An optical encoder's glass code disc, 39 mm across, 1 mm thick and with a 13 mm bore, has to turn with an 8 mm shaft, made 7.98 mm so that a hub can be glued on. Take the rear face of the last bearing's inner ring, 10.6 mm across, as datum: the disc's underside must lie 3.5 mm above it and the shaft ends at 5 mm. The fixed bearing housing round the shaft has a 14 mm bore and rises to 1.5 mm, and a circuit board hangs at 5.9 mm. The disc is centred under a camera before it is fixed, so it needs a little room to move sideways. Its tracks, at 17.5 mm radius, must stay clear for light; 20,000 hubs a year.

The disc must run flat above all, so its seat and the 8 mm bore are cut from stainless bar in one chucking. The hub is then parted off and faced to length in soft jaws, with its seat against a true stop, so that the foot is parallel to the seat. It is the foot that sets how flat the disc runs: the bore's 0.02 mm of play over 5 mm of length would by itself let the tracks tilt by 0.07 mm.

It stands on the bearing's inner ring with a 10 mm foot, narrower than the ring, so it cannot touch the housing. Above the housing it widens to a 19 mm seat, 1.5 mm thick, with 0.5 mm of air beneath. That gives the glue a ring 3 mm wide and stays well inside the tracks.

A 12.9 mm spigot enters the disc's 13 mm bore. The 0.1 mm of play is there on purpose: the tracks are centred, not the bore. The hub ends level with the shaft, 0.9 mm below the board.

CAD program (CadQuery, mm):

```python
"""Disc hub. Carries the code disc, and stands on the rear bearing's inner ring.

That ring's rear face, the brief's datum, is at z = 8.5 (LIP_Z); +Z is toward the circuit board.
"""

import cadquery as cq

SMALL_EDGE = 0.3
ENCODER_BEARING = (8, 16, 5, 10.6)                                     # 688
HUB_REAR = 10
HUB_LIP_T = 1.5
DISC_BORE = 13
DISC_T = 1
DISC_Z = 12
DISC_SEAT_D, DISC_SEAT_T, DISC_SHOULDER_D, DISC_PLAY = 19, 1.5, 10, 0.1  # the play is for centring the tracks
SHAFT_END_Z = DISC_Z + DISC_T + 0.5
LIP_Z = HUB_REAR - HUB_LIP_T


def disc_seat_profile():
    r = (DISC_BORE - DISC_PLAY) / 2
    return [(r - SMALL_EDGE, SHAFT_END_Z), (r, SHAFT_END_Z - SMALL_EDGE), (r, DISC_Z), (DISC_SEAT_D / 2, DISC_Z)]


bore_r, under = ENCODER_BEARING[0] / 2, DISC_Z - DISC_SEAT_T
hub = (
    cq.Workplane("XZ")
    .polyline([
        (bore_r, SHAFT_END_Z),
        *disc_seat_profile(),
        (DISC_SEAT_D / 2, under),
        (DISC_SHOULDER_D / 2, under),
        (DISC_SHOULDER_D / 2, LIP_Z),
        (bore_r, LIP_Z),
    ])
    .close()
    .revolve(360, (0, 0, 0), (0, 1, 0))
)

result = hub
```
